The front of a drill rig's cab, below a wrap-around windscreen, is to be closed by one curved panel that fits a floor plate with an arc-shaped edge of 768 mm radius. Heights are from the floor plate's underside: the cab's side panels, 1,300 mm apart outside, present upright front edges from 125 mm below to 490 mm above; the screen is bonded on outside, laps 14 mm over the panel's upper edge and follows its line, and should let the driver see down beside the boom; and a wiper motor sits inside on the centreline, its 12 mm spindle 325 mm up, with M8 screws 50 mm above and below. Rain, mud and small stones hit it. Build rate: 40 a year.

A single radius all the way round means that the panel can be rolled, with no press tool. It is 2 mm DC01, which rolls easily, cut flat by laser and then bent to 770 mm outside, so that it lies on the floor's edge. An arc of 115 degrees ends 649 mm from the centreline, at the side panels, and takes a blank about 1,543 mm long.

The upper edge is the driver's view. It stands 455 mm above the datum in the middle, where the wiper needs metal, and dips on both sides of it, so that the glass reaches lower beside the boom. It rises again to 490 mm at the corners to meet the side panels.

Below, the panel ends 15 mm under the floor in the middle and drops to a skirt at the sides. The spindle gets a 14 mm hole and the screws 9 mm ones. All are cut in the flat.

The model, in build123d:

```python
"""Cowl. The origin lies on the arc's axis at ground level, so the floor plate's underside is at z = 1440. The cab faces -y."""

import math
from collections import namedtuple
from build123d import *

Taps = namedtuple("Taps", "d depth way points")  # blind threads in a bought unit; way points into it
CLEAR = {6: 6.6, 8: 9, 10: 11, 12: 13.5, 16: 17.5, 20: 22}
SKIN = 2
FLOOR_Z = 1440
COWL_R, COWL_HALF = 770, 57.5  # the front is one arc: radius and half angle
SKIRT_Z = 1315
WAIST_Z = 1930
NOTCH_AT = 30
NOTCH_Z = 1825
COWL_MID_Z = 1895
WIPER_Z = 1765
AFT = (0, 1, 0)
WIPER_TAPS = Taps(8, 16, AFT, [(0, 0.1, z) for z in (-50, 50)])


def rounded_path(corners, closed):
    """Lines and arcs through (x, y) corners; a third number rounds that corner."""
    points, runs = [Vector(c[0], c[1]) for c in corners], []
    for k, (corner, p) in enumerate(zip(corners, points)):
        if len(corner) < 3 or not corner[2]:
            runs.append((p, None, p))
            continue
        a, b = (points[k - 1] - p).normalized(), (points[(k + 1) % len(points)] - p).normalized()
        half = math.acos(a.dot(b)) / 2
        leg = corner[2] / math.tan(half)
        runs.append((p + a * leg, p + (a + b).normalized() * (corner[2] / math.sin(half) - corner[2]), p + b * leg))
    edges = []
    for k, (start, middle, end) in enumerate(runs):
        if middle is not None:
            edges.append(Edge.make_three_point_arc(start, middle, end))
        if closed or k + 1 < len(runs):
            edges.append(Edge.make_line(end, runs[(k + 1) % len(runs)][0]))
    return edges


def facing_up(edges):
    face = Face(Wire(edges))
    return face if face.normal_at().Z > 0 else -face


def outline(*corners):
    """A face through (x, y) corners; a third number rounds that corner."""
    return facing_up(rounded_path(corners, True))


def span(x0, x1, y0, y1, r=0):
    return outline((x0, y0, r), (x1, y0, r), (x1, y1, r), (x0, y1, r))


def rod(a, b, d):
    a, b = Vector(a), Vector(b)
    return Solid.make_cylinder(d / 2, (b - a).length, Plane(a, z_dir=b - a))


def block(x0, x1, y0, y1, z0, z1, r=0):
    box = Solid.make_box(x1 - x0, y1 - y0, z1 - z0, Plane((x0, y0, z0)))
    return box.fillet(r, box.edges()) if r else box


def cross(y):
    """Stands a sketch across: its y becomes z, and it grows from y toward -y."""
    return Plane.XZ.offset(-y).location


def on_arc(r, angle, y=0):
    """A point in plan at that angle from straight ahead."""
    return r * math.sin(math.radians(angle)), y - r * math.cos(math.radians(angle))


def cowl_sector(r, a0, a1, z0, z1):
    """A piece of the cab front's cylinder, about the z axis."""
    section = Rot(0, 0, a0 - 90) * Plane.XZ.location * span(r - SKIN, r, z0, z1)
    return Solid.revolve(section, a1 - a0, Axis.Z)


def cowl_cut(angle, face):
    """Cuts through the cab front at that angle, and at its mirror image."""
    tool = Solid.extrude(Rot(0, 0, angle) * cross(-600) * face, Vector(*on_arc(250, angle), 0))
    return [tool, tool.mirror(Plane.YZ)]


def waist_cuts():
    """What lies above the cowl's wavy upper edge."""
    dip = outline((-130, COWL_MID_Z), (-80, COWL_MID_Z, 120), (0, NOTCH_Z - 15, 25), (110, WAIST_Z - 15, 120), (200, WAIST_Z + 2), (-130, WAIST_Z + 20))
    return [*cowl_cut(NOTCH_AT, dip), block(-275, 275, -820, -600, COWL_MID_Z, WAIST_Z + 20)]


def wiper_holes():
    return [rod((0, -700, WIPER_Z + z), (0, -800, WIPER_Z + z), d) for z, d in [(0, 14), *[(p[2], CLEAR[8]) for p in WIPER_TAPS.points]]]


with BuildPart() as cowl:
    add(cowl_sector(COWL_R, -COWL_HALF, COWL_HALF, SKIRT_Z, WAIST_Z))
    add(waist_cuts(), mode=Mode.SUBTRACT)
    add(cowl_cut(NOTCH_AT, outline((-150, FLOOR_Z - 15), (-150, SKIRT_Z - 20), (215, SKIRT_Z - 2), (40, SKIRT_Z + 25, 300), (-125, FLOOR_Z - 15))), mode=Mode.SUBTRACT)
    add([block(-262, 262, -800, -600, SKIRT_Z - 20, FLOOR_Z - 15), *wiper_holes()], mode=Mode.SUBTRACT)

result = cowl.part
```
